Needed: 40,000 posts a year for a rolling TV stand, each standing for good on a horizontal 25 mm steel tube, which runs towards the screen, and ending square 321 mm above that tube's axis, where a 25 mm tube with a 22 mm bore continues it. A 21.3 mm pipe joins the two; it reaches 70 mm down into the post, must be fixed there for good, and has an M6 thread 35 mm below the joint, facing the screen. A cable panel is screwed to that thread, or to a second M6 fixing 170 mm lower, for which a rivet nut with a 9 mm hole is bought. The television bends the post towards the screen with 25 N·m.

The post continues the tube above it, so I match that tube: 25 × 1.5 mm, in S235. Its foot is coped to the 25 mm tube below and cut 6 mm short of that tube's axis, which leaves blunt ears for welding.

All four holes are in the wall that faces the screen, so they are drilled from one side. Two of 9 mm, 12 and 58 mm below the top, are for plug welds that hold the pipe near both ends of its overlap. Between them a 7 mm hole clears the panel's M6 screw. The fourth, 9 mm wide and 205 mm down, takes the rivet nut.

That last hole is the weakest section away from the joint. With 25 N·m it sees about 60 MPa, well under the yield of 235 MPa.

CAD program (CadQuery, mm):

```python
"""Upright, lying along x: x = 0 is on the axis of the tube below, and z points to the screen."""

import cadquery as cq

TUBE = 25
WALL, POST_WALL = 1.2, 1.5  # the top frame and the uprights, which take the set's overhang, are thicker
CROWN_Z = 494
SEAM_Z = 815
EAR = 6  # a coped end stops this far from the other tube's axis
PLUG_WELD, PLUG_WELD_Z = 9, (-12, -58)  # heights on the posts are from the seam
LOCK_HOLE = 7
PEG_FIX, PEG_DROP = -35, 170  # the pegboard's screw, and how far it moves down for the two lower heights of the set
RIVET_HOLE = 9
UPRIGHT_HOLES = [*[(z, PLUG_WELD) for z in PLUG_WELD_Z], (PEG_FIX, LOCK_HOLE), (PEG_FIX - PEG_DROP, RIVET_HOLE)]  # in the wall that faces the screen


def coped_tube(start, end, copes, wall=WALL):
    """A tube along x, hollowed for tubes along z at the copes."""
    tube = (
        cq.Workplane("YZ", origin=(start, 0, 0))
        .circle(TUBE / 2)
        .circle(TUBE / 2 - wall)
        .extrude(end - start)
    )
    hollows = (
        cq.Workplane("XY")
        .pushPoints([(x, 0) for x in copes])
        .circle(TUBE / 2)
        .extrude(TUBE, both=True)
    )
    return tube.cut(hollows)


length = SEAM_Z - CROWN_Z
upright = coped_tube(EAR, length, (0,), POST_WALL)
for z, d in UPRIGHT_HOLES:
    upright = upright.cut(cq.Workplane("XY").center(length + z, 0).circle(d / 2).extrude(TUBE))

result = upright
```
